- Holds a push rail beside the head of a 130 kg hospital cart. One on each side, 120 a year.
- Datum: the rail's axis, at the bracket's middle. The rail is steel tube, 20 mm outside with a 3 mm wall, and runs front to rear.
- The frame's side wall, 4 mm steel, has its outer face 58 mm inboard. It can be reached from inside.
- A cover stands 38 to 40 mm inboard. Its slot reaches from 16 mm below the axis to 13 mm above, 44 mm forward and 47 mm to the rear.
- Worst load: 300 N up or down at the rail's rear end, 317 mm behind the datum.
- Hands grip the rail close by. Wiped daily.

The load twists more than it bends: 300 x 317 mm = 95 N m about the bolts' direction. So the bracket is long, 86 mm, just short of what the slot allows.

Two M8 bolts come from inside the frame, 44 mm apart, and carry up to 95,000/44 + 150 = 2,310 N. Clamped with 16 kN, each needs a friction of 0.15 to hold. The rail lies in a milled seat of 10 mm radius, from 6 mm below its axis to 3 mm short of its crown. The rail therefore bears on metal when its end is pushed either way, and two M5 screws 60 mm apart pull it into the seat.

The section is 27 mm high where it passes the slot, with 1 mm free above and below. Outside the cover the underside slopes up to the rail.

Left sharp, the milled edges outside the cover would lie where hands grip and a cloth wipes. So the edges of both ends and the top edge of the lip over the rail are rounded to a radius of 1 mm. All others are deburred: those of the rail's seat lie against the tube, those of the bolted face against the frame, and the underside's knee, at the cover's slot, turns by only 17 degrees.

It is sawn from 6061 flat bar and milled. Front and rear halves are alike, so the same piece fits left and right.

The model, in CadQuery:

```python
"""Handle bracket. Its origin lies on the rail's axis."""

import math
import cadquery as cq

PITCH = {3: 0.5, 4: 0.7, 5: 0.8, 6: 1, 8: 1.25, 10: 1.5, 12: 1.75}
POINT = math.tan(math.radians(31))  # length of a twist drill's point, in radii
CARRIAGE_W = 380
SHELL_W = 420
HANDLE_D = 20
HANDLE_X = 248
BRACKET_L = 86
BRACKET_TOP = 12
BRACKET_FOOT = -15
BRACKET_TOE = -6
BRACKET_TIP = 3
BRACKET_ROUND = 1  # radius of the edges that a hand or a cloth meets; all others are deburred
BRACKET_ROOT = CARRIAGE_W / 2 - HANDLE_X
BRACKET_BOLTS = (-22, 22)
HANDLE_SCREWS = (-30, 30)
RIGHT = (1, 0, 0)
LEFT = (-1, 0, 0)


def tapped(at, along, d, depth):
    """A blind tapped hole, as a solid to cut. Threads stand at their major diameter; the tap drill runs three pitches further."""
    r, core = d / 2, (d - PITCH[d]) / 2
    end = depth + 3 * PITCH[d]
    return (
        cq.Workplane(cq.Plane(origin=at, xDir=along, normal=(0, 0, 1)))
        .polyline([(-1, 0), (-1, r), (depth, r), (depth, core), (end, core), (end + core * POINT, 0)])
        .close()
        .revolve(360, (0, 0, 0), (1, 0, 0))
    )


BRACKET_KNEE = SHELL_W / 2 - HANDLE_X
BRACKET_TOE_X = -math.sqrt((HANDLE_D / 2) ** 2 - BRACKET_TOE**2)
BRACKET_TIP_Z = math.sqrt((HANDLE_D / 2) ** 2 - BRACKET_TIP**2)
HANDLE_BRACKET_HOLES = [
    *[tapped((BRACKET_ROOT, y, 0), RIGHT, 8, 18) for y in BRACKET_BOLTS],
    *[tapped((-HANDLE_D / 2, y, 0), LEFT, 5, 12) for y in HANDLE_SCREWS],
]

bracket = (
    cq.Workplane("XZ")
    .moveTo(BRACKET_ROOT, BRACKET_FOOT)
    .lineTo(BRACKET_KNEE, BRACKET_FOOT)
    .lineTo(BRACKET_TOE_X, BRACKET_TOE)
    .threePointArc((-HANDLE_D / 2, 0), (-BRACKET_TIP, BRACKET_TIP_Z))
    .lineTo(-BRACKET_TIP, BRACKET_TOP)
    .lineTo(BRACKET_ROOT, BRACKET_TOP)
    .close()
    .extrude(BRACKET_L / 2, both=True)
)
ends = bracket.faces("|Y").edges("%LINE").filter(lambda edge: edge.Center().x > BRACKET_ROOT + 1)
lip = bracket.edges("|Y").edges(">X").edges(">Z")
bracket = bracket.newObject([*ends.vals(), *lip.vals()]).fillet(BRACKET_ROUND)  # the seat's edges stay, as they lie against the rail
for hole in HANDLE_BRACKET_HOLES:
    bracket = bracket.cut(hole)

result = bracket
```
